Twenty magnets in a small motor need a carrier that also closes their magnetic circuit. It is bonded over a 52 mm h7 hub, on the motor's axis, and turns inside a 59.6 mm stator bore with an air gap of 0.45 mm. The magnets have flat backs and are 8 mm wide, 2 mm thick at the crown and 23.8 mm long, each on 0.1 mm of glue. The faces that carry them may lie no more than 0.03 mm from true radius.

The gap field peaks at 0.9 T. At 4,000 rpm each magnet pulls outward with 12 N, and peak torque of 3.6 N m adds 7 N sideways. Grease and damp air may reach the ring, between −20 and 50 °C outside. The motor works builds 3,000 a year.

The stack from the bore inward settles the size: 29.8 − 0.45 − 2 − 0.1 = 27.25 mm. Flat backs want flat seats, so the outside is a twenty-sided prism, 54.5 mm across. Each flat is 8.6 mm wide and leaves 0.3 mm beside the magnet.

Over a 52 mm H8 bore the wall is 1.25 mm under the magnets' middles and 1.59 mm at the corners. The flux crosses from pole to pole at the corners: 0.9 × 29.8 / 10 = 2.7 T·mm, or 1.7 T there. Ferritic stainless would saturate at about 1.5 T, so I take S355 and nickel plate it against damp.

The ring is turned and bored from tube on a stub, which stiffens the thin wall while the flats are milled true to the bore. Then the stub is cut off. The finished ring is 24 mm long and covers the magnets with 0.1 mm at each end. The bore has a 0.3 mm lead at both ends, for the hub.

The model, in build123d:

```python
"""Rotor ring."""

from build123d import *

ROTOR_BORE = 52  # H8, for the joint's hub
ROTOR_L = 24
ROTOR_FLATS = 54.5  # across the flats under the magnets; low-carbon steel, as a stainless wall this thin saturates
ROTOR_LEAD = 0.3
POLES = 20

with BuildPart() as part:
    with BuildSketch():
        RegularPolygon(ROTOR_FLATS / 2, POLES, major_radius=False)
        Circle(ROTOR_BORE / 2, mode=Mode.SUBTRACT)
    extrude(amount=ROTOR_L)
    chamfer(part.edges().filter_by(GeomType.CIRCLE), ROTOR_LEAD)

result = part.part
```
